Design the bar that carries both the master rail and the drive rack on one section of a robot track.

Datum: the rail's centre line, at the plane on which rail and rack stand, midway along the section.

- Section length 2,205.4 mm; the next bar follows directly and must not touch.
- Below: a box beam 150 wide, centred under the rail, its top at -20. The bar is welded to it.
- Rail: 45 wide, 21 M12 screws at 105 pitch. It needs a straight side stop.
- Guide blocks reach 60 mm to either side, their underside at +10.
- Rack: two lengths of 1,102.7, 30 square, back face 100 mm from the datum line. Nine M8 screws each, at 125 pitch, 111 from the line.
- Pinion: lower face at 0, tooth tips reaching in to 124.
- Drive force 14 kN along the rack, 5.1 kN pushing it toward the rail.

900 a year.

Rail and rack must stay parallel over the whole section, so both locate on one piece, cut in one set-up after the bar has been welded to its beam. Welding first and milling afterwards removes the distortion.

The bar is S235, 200 mm wide and 20 mm thick under the seats. Between rail and rack a land 77.5 mm wide stands 5 mm high. One edge is the rail's side stop; the other backs the rack and takes the 5.1 kN. At 5 mm it passes 5 mm below the guide blocks.

The pinion's tips overlap the bar's edge by 1 mm at the same height. I therefore cut the edge 3 mm lower over its last 5 mm.

The 21 M12 and 18 M8 threads go right through the 20 mm. Nine 36 mm holes in the land take plug welds into the beam, in the middle of the bar where edge welds cannot reach. A plug weld needs a hole at least 8 mm wider than the plate is thick, and the bar is welded with its milling stock still on. With 3 mm of stock it is 28 mm thick there; an 11 mm hole would be 25 mm too narrow, and at its bottom the weld would not fuse soundly with the beam. Only 2.5 mm of the land is left between each hole and the rail's side stop, so the holes are welded full and milled flush with the land. The bar is 2,204.4 mm long, which leaves a 1 mm gap to the next.

CAD program (CadQuery, mm):

```python
"""Rack seat. The origin is midway across the bar, at the height of the brief's datum: the rail's centre line is at y = -25, and the rack lies toward +Y."""

import math
import cadquery as cq

LEAD = 0.5  # each end of the bar stops so far short of the section's end

PINION_MODULE = 3
RACK_TEETH, RACK_SIDE, RACK_Y = 117, 30, -183
RACK_PITCH = math.pi * PINION_MODULE
RACK_LENGTH = RACK_TEETH * RACK_PITCH
GAUGE, SECTION = 620, 2 * RACK_LENGTH  # the bed is three like sections, each welded and milled on its own, and bolted end to end
RAIL_SEAT, RAIL_SEAT_Y, DATUM_H = (200, 20), 285, 5  # milled on the welded bed; a land is left beside each rail
RAIL, RAIL_PITCH, RAIL_HOLES = (45, 38), 105, 21  # size 45 profile rail
PINION_WAY = (5, 3)  # the rack seat's edge is rebated under the pinion's teeth: width, depth
STOCK = 3  # still on the land when the bar is welded
PLUG_WELD_D = RAIL_SEAT[1] + DATUM_H + STOCK + 8  # 8 wider than the bar is thick; welded full, then milled flush
RAIL_BOLT_D, RACK_BOLT_D = 12, 8

SEAT_LENGTH = SECTION - 2 * LEAD
LAND = ((RAIL[0] - GAUGE) / 2 + RAIL_SEAT_Y, RACK_Y + PINION_MODULE - RACK_SIDE + RAIL_SEAT_Y)  # the shoulder of master rail and rack

RAIL_LINE = RAIL_SEAT_Y - GAUGE / 2
RACK_BOLT_LINE = RACK_Y - 16 + RAIL_SEAT_Y
RACK_BOLTS = [(x + 125 * k, 0) for x in (-RACK_LENGTH / 2, RACK_LENGTH / 2) for k in range(-4, 5)]

half = RAIL_SEAT[0] / 2

# the bar's section, with its land and the rebate
bar = (
    cq.Workplane("YZ")
    .polyline([
        (-half, -RAIL_SEAT[1]),
        (half, -RAIL_SEAT[1]),
        (half, -PINION_WAY[1]),
        (half - PINION_WAY[0], -PINION_WAY[1]),
        (half - PINION_WAY[0], 0),
        (LAND[1], 0),
        (LAND[1], DATUM_H),
        (LAND[0], DATUM_H),
        (LAND[0], 0),
        (-half, 0),
    ])
    .close()
    .extrude(SEAT_LENGTH / 2, both=True)
)

# plug welds
bar = (
    bar.copyWorkplane(cq.Workplane("XY", origin=(0, 18, DATUM_H)))
    .rarray(240, 1, 9, 1)
    .hole(PLUG_WELD_D)
)

# tapped holes of the rail
bar = (
    bar.copyWorkplane(cq.Workplane("XY", origin=(0, RAIL_LINE, 0)))
    .rarray(RAIL_PITCH, 1, RAIL_HOLES, 1)
    .hole(RAIL_BOLT_D)
)

# tapped holes of the two racks
bar = (
    bar.copyWorkplane(cq.Workplane("XY", origin=(0, RACK_BOLT_LINE, 0)))
    .pushPoints(RACK_BOLTS)
    .hole(RACK_BOLT_D)
)

result = bar
```
